- A sliding frame in a vehicle lift drags a supply cable along a tray. This part holds the cable's moving end to the frame.
- Cable: a 10 mm loom in a bought P-clip with one M4 x 8 screw. The clip is 10 mm wide and 2 mm thick under the screw.
- Datum: the clip screw's axis, which is horizontal and across the direction of travel. The loom hangs 12 mm below it.
- Frame: a vertical steel end plate, 37 mm behind the screw. Its lower edge is 8 mm below the screw.
- Tray floor: 19.5 mm below the screw, sliding past.
- Pull from the loom: up to 50 N in any direction.
- The back of the screw can't be reached once the frame is in.
- Damp, road salt.
- 1,500 needed each year.

With no access behind the screw, the thread has to be in the part itself. A 4 mm plate gives an M4 screw more than five threads, and that sets the thickness.

The plate is a plain rectangle of S235, 47 x 30 mm, laser cut and tapped. It stands on edge, with one end welded to the end plate. It reaches 10 mm past the screw, so the clip's flat part lies fully on it. Its lower edge is 15 mm below the screw, which keeps it 4.5 mm above the tray floor.

Only the part above the end plate's lower edge can be welded, 23 mm of the 30. A 50 N sideways pull on the 37 mm arm makes 1,850 Nmm there, on 23 x 4² / 6 = 61 mm³, or 30 MPa. No bend or rib is needed. It is powder coated with the frame, with the thread masked.

The part in CadQuery (millimetres):

```python
"""Clip lug. Hangs from the rear end plate into the cable tray; origin on the clip's screw, in the face under the clip.

Drawn lying flat: x runs back to the end plate, y is up in the vehicle, z runs along the screw toward its head.
"""

import cadquery as cq

BRACKET_T = 4
LOOM_YS = (1022, 722)
STAGE_Y = 222
STAGE_L = 837
STAGE_REAR = STAGE_Y + STAGE_L
CLIP_ARM = 12

result = (
    cq.Workplane("XY")
    .box(STAGE_REAR - LOOM_YS[0] + 10, 30, BRACKET_T, centered=False)
    .translate((-10, -CLIP_ARM - 3, -BRACKET_T))
    .faces(">Z")
    .workplane(origin=(0, 0, 0))
    .hole(4)
)
```
